- Carries the two bearings of a gripper's roll spindle inside a robot's wrist.
- Datum: upper face of the wrist's end plate, z upward along the spindle, in mm.
- End plate below: 37 bore, four M4 threads on a 52 circle. A shelf above has its underside at z 36 and matching clearance holes; long M4 screws clamp the stack.
- Bearings: two 6004, 20 × 42 × 12, one at z 0 to 12 and one at z 18 to 30. Their outer rings are held by this part.
- Above the upper bearing, a circlip and the spindle's end turn, up to z 34 and about 28 across.
- Room across: 74 × 86.
- Load: a knock at the jaws gives up to 36 N m of tilting moment. Roll is slow, 5 rpm.
- Sheltered, but damp. Thirty a year.

With bearing centres 18 mm apart, 36 N m puts 36 / 0.018 = 2.0 kN on each. Spread over a 42 × 12 mm seat that is 4 MPa, so aluminium will do. What counts is that both seats are coaxial. They open at opposite ends, so turning gives that only if both are bored in one chucking, the far one with a hooked boring bar through the 37 mm bore. The part is turned from a 6061-T6 billet, then drilled.

It is a plain ring, 36 mm long, so its length sets the distance between plate and shelf. The seats are 41.98 mm for a press fit. Between them a 37 mm bore leaves a shoulder 6 mm wide that touches only the outer rings. The upper seat runs on to the top face, so the bearing can be pressed in from there, and the circlip has room.

The 62 mm outside diameter leaves 2.75 mm of metal on either side of the four 4.5 mm screw holes. It also stays well inside the 74 mm of room.

The model, in FreeCAD:

```python
"""Roll housing."""

import math
import FreeCAD as App
import Part
from FreeCAD import Vector

CLEAR = {2.5: 2.9, 3: 3.4, 4: 4.5, 5: 5.5, 6: 6.6, 8: 9, 10: 11}  # clearance holes, ISO 273 medium
LEAD_IN = 0.5
TIGHT = 0.02


def sin(angle):
    return math.sin(math.radians(angle))


def cos(angle):
    return math.cos(math.radians(angle))


def ring_of(circle, count=4, first=45):
    """Evenly spaced places on a bolt circle."""
    return [(circle / 2 * cos(first + 360 * k / count), circle / 2 * sin(first + 360 * k / count)) for k in range(count)]


AXLE_BEARING = (20, 42, 12)
BEARING_SHOULDER = 37
WEB_T = 8
WRIST_END = 262
LOWER_SHELF = 222
ROLL_HOUSING_D = 62
ROLL_BOLTS = 52
ROLL_SPAN = 30
ROLL_HOUSING_L = WRIST_END - LOWER_SHELF - WEB_T / 2


def holes(d, places, depth):
    return [Part.makeCylinder(d / 2, depth, Vector(x, y, 0)) for x, y in places]


def turned(*points):
    """Half the section of a round piece, as (diameter, z); a third number chamfers that corner."""
    corners = [Vector(p[0] / 2, 0, p[1]) for p in points]
    outline = []
    for i, p in enumerate(points):
        corner = corners[i]
        if len(p) == 3:
            for neighbour in (corners[i - 1], corners[(i + 1) % len(corners)]):
                along = (neighbour - corner).normalize()
                outline.append(corner + along * p[2])
        else:
            outline.append(corner)
    return Part.Face(Part.makePolygon(outline + [outline[0]]))


seat, wide = AXLE_BEARING[1] - TIGHT, AXLE_BEARING[2]
upper = ROLL_SPAN - wide
section = turned((seat, 0, LEAD_IN), (ROLL_HOUSING_D, 0, LEAD_IN), (ROLL_HOUSING_D, ROLL_HOUSING_L, LEAD_IN), (seat, ROLL_HOUSING_L, LEAD_IN), (seat, upper), (BEARING_SHOULDER, upper), (BEARING_SHOULDER, wide), (seat, wide))
housing = section.revolve(Vector(0, 0, 0), Vector(0, 0, 1), 360)
housing = housing.cut(holes(CLEAR[4], ring_of(ROLL_BOLTS), ROLL_HOUSING_L))

result = housing
Part.show(result)
```
